Two mirrored shells form one leaf of a ladder hinge. Design the right one; 60,000 a year. Datum: the 12 mm pivot. "Front" is the climbing side.

- Rail: middle 34 mm to the front, end 58 mm down, bore 22 × 51 mm with 5 mm corners. Three 8 mm rivets cross it, at 19 front/70 down, 19/97 and 49/97.
- The other leaf's cheeks leave 16.6 mm for both heads. The ends of their rims stop this leaf 1.5 degrees past straight, and then lie along its line from 36 front/2 up to 49.5 front/7.5 down.
- A 6 mm lock block, tapering 4 degrees a side over its last 7 mm, stops with its nose at 33 mm radius. It must catch at 35 and 65 degrees from straight down, measured rearwards, and at 147 degrees frontwards.
- Between the shells a 1.5 mm plate turns 10 degrees each way. A 14 mm spring, 22 mm long, centres it at 19 mm radius, 135 degrees rearwards.

Each shell carries 160 N·m. Rain gets in.

Each notch sees 160 N·m / 36.5 mm = 4.4 kN, too much for thin aluminium. The shell is 2.5 mm S355, drawn into a pan, trimmed, pierced, tumbled and zinc-plated.

The head has a 40 mm radius, so the block enters by 7 mm. The sheet is flat only to 35 mm, so most of the load bears on the rim and its bend: 5 mm² of flat, 15 of bend and 5 of rim see 4,400 / 25 = 176 MPa. The notches follow the block's taper with 0.1 mm a flank. They run 1.5 mm deeper than its nose, with 1.2 mm corners; some local yielding at those roots is still expected.

A joggle steps the head in by 2.8 mm, so the pair is 16 mm wide there and turns between the cheeks. The tail stays full width: the pair measures 21.6 × 50.7 mm and fills the rail's bore for 67 mm.

Round the head the rim stops short, leaving a 2 mm seam for the plate. The spring's window is 9.2 mm wide, narrower than the spring, which keeps it in. A shoulder on the rim makes the straight stop.

CAD program (CadQuery, mm):

```python
"""Right inner shell. Round the head its rim stops short, and leaves a seam for the hold-off plate."""

from math import atan2, radians, tan
import cadquery as cq

FOLDED, STANDING, STRAIGHT = 2, 32, 180  # locked angles between the halves
OFFSET = 34
RUN = 0.3
RAIL_W = 25
RAIL_D = 55
RAIL_WALL = 1.5
RAIL_FACE = 2
BORE_W, BORE_D = RAIL_W - 2 * RAIL_WALL, RAIL_D - 2 * RAIL_FACE
HEAD_R, NECK, ARCH_R, RIM_R = 40, 40, 15, 5  # the inner shells' head
SHOULDER = [(-36, 2), (-49.5, -7.5)]  # of the inner shells; just past straight it meets the ends of the outer shells' rims
INNER_JIG = ((-37, -48), 6)  # hole: place, diameter
SHELL_T, TAIL_END, RIM_GAP, JOGGLE = 2.5, 125, 0.2, (47.5, 54)  # the joggle runs round the pivot
SHELL_TURN = 8  # the inner shell is drawn as it lies in the die, turned so that a side punch trims its seam and clears its tail
STACK, TAIL_W = BORE_W - 0.4, BORE_D - 0.3  # two shells, rim to rim, plug the rail
FRONT, BACK = -OFFSET - TAIL_W / 2, -OFFSET + TAIL_W / 2
OUTER_GAP = STACK - 2 * SHELL_T
TAIL_RIVETS = [(15 - OFFSET, -70), (15 - OFFSET, -97), (-15 - OFFSET, -97)]
TAIL_HOLE = 8.2
PIVOT_D = 12
PIVOT_FIT = 0.1
LOCK_ANGLE, NOTCH_R = 33, HEAD_R - 7
NOTCHES = [-LOCK_ANGLE - a for a in (FOLDED, STANDING, STRAIGHT)]
BLOCK_T = 6
BLOCK_EAR = 12
TAPER, ROOT_GAP, BLOCK_FIT = 4, 1.5, 0.2  # the block's nose is self-locking under load; it stops clear of the notch's root and flanks, so it can't wedge
PLATE_T = 1.5
SEAM = PLATE_T + 0.5
SEAM_ENDS = (8, -2)
WINDOW_ANGLE, WINDOW_R, WINDOW_L, WINDOW_W = -135, 19, 22, 9.2  # its spring's window


def ray(piece, r, angle):
    """Place a piece at radius r, its x running out from the pivot."""
    return piece.translate((r, 0, 0)).rotate((0, 0, 0), (0, 0, 1), -90 - angle)


def rounded(corners):
    """An outline through corners (x, y, radius)."""
    points = [(x, y) for x, y, r in corners]
    outline = cq.Sketch().polygon(points + points[:1])
    for x, y, r in corners:
        if r:
            outline.reset().vertices(cq.selectors.NearestToPointSelector((x, y, 0))).fillet(r)
    return outline.reset()


def shell_outline():
    """Head, neck and tail in plan; the tail's round nose leads it into the rail."""
    points = [(0, 0), *SHOULDER, (FRONT, -NECK), (FRONT, -TAIL_END), (BACK, -TAIL_END), (BACK, -NECK / 2), (0, 0)]
    corners = [
        ((FRONT, -NECK), 25),
        ((FRONT, -TAIL_END), 10),
        ((BACK, -TAIL_END), 10),
        ((BACK, -HEAD_R), ARCH_R),
        ((-HEAD_R, 0), 6),
        (SHOULDER[1], 10),
    ]
    outline = cq.Sketch().polygon(points).circle(HEAD_R).clean()
    for (x, y), r in corners:
        outline.reset().vertices(cq.selectors.NearestToPointSelector((x, y, 0))).fillet(r)
    return outline.reset().faces().val().outerWire()


def pan(inset=0, above=-RIM_GAP / 2):
    """The outside of a shell as pressed, or the room in it; z = 0 where two shells meet. The inner shell's head steps in between the outer ones."""
    body = cq.Workplane("XY").add(shell_outline()).toPending()
    if inset:
        body = body.offset2D(-inset)
    body = body.extrude(STACK / 2 - inset + above).translate((0, 0, inset - STACK / 2))

    low, high = -STACK / 2, RUN - OUTER_GAP / 2
    # the step keeps its wall thickness square to the slope
    shift = inset * tan(atan2(high - low, JOGGLE[1] - JOGGLE[0]) / 2)
    low, high = low + inset, high + inset
    step = rounded([
        (0, high, 0),
        (JOGGLE[0] + shift, high, 8 + inset),
        (JOGGLE[1] + shift, low, 8 - inset),
        (150, low, 0),
        (150, -20, 0),
        (0, -20, 0),
    ])
    body = body.cut(cq.Workplane("YZ").placeSketch(step).revolve(360, (0, 0, 0), (0, 1, 0)))

    walls = body.faces().filter(lambda f: abs(f.normalAt().z) < 0.01)
    return walls.edges().filter(lambda e: max(v.Z for v in e.Vertices()) < -1).fillet(RIM_R - inset)


def wedge_seat(length):
    """A notch for the block, x from its nose: the flanks close in as the nose does."""
    def half(x):
        return (BLOCK_T + BLOCK_FIT) / 2 + (x - HEAD_R + NOTCH_R) * tan(radians(TAPER))
    mouth = HEAD_R - NOTCH_R
    side = [(-ROOT_GAP, half(-ROOT_GAP), 1.2), (mouth, half(mouth), 0), (length, half(mouth), 0.8)]
    return rounded(side + [(x, -y, r) for x, y, r in reversed(side)])


shell = pan().cut(pan(SHELL_T))

# What is pierced after pressing
jig, jig_d = INNER_JIG
holes = (
    cq.Workplane("XY")
    .pushPoints(TAIL_RIVETS)
    .circle(TAIL_HOLE / 2)
    .pushPoints([jig])
    .circle(jig_d / 2)
    .pushPoints([(0, 0)])
    .circle((PIVOT_D + PIVOT_FIT) / 2)
    .extrude(-STACK)
)
window = cq.Workplane("XY").box(WINDOW_W, WINDOW_L, 2 * STACK).edges("|Z").fillet(1.5)
shell = shell.cut(holes).cut(ray(window, WINDOW_R, WINDOW_ANGLE))

notch = cq.Workplane("XY").placeSketch(wedge_seat(BLOCK_EAR)).extrude(-STACK)
for a in NOTCHES:
    shell = shell.cut(ray(notch, NOTCH_R, a))

# The seam is trimmed with the shell turned as it lies in the die
seam = (
    cq.Workplane("XY")
    .circle(HEAD_R + 1)
    .extrude(-SEAM / 2)
    .cut(
        cq.Workplane("XY")
        .box(TAIL_END, TAIL_END, STACK)
        .translate((SEAM_ENDS[0] - TAIL_END / 2, SEAM_ENDS[1] - TAIL_END / 2, 0))
    )
)
shell = shell.rotate((0, 0, 0), (0, 0, 1), SHELL_TURN).cut(seam)

result = shell.mirror("YZ")
```
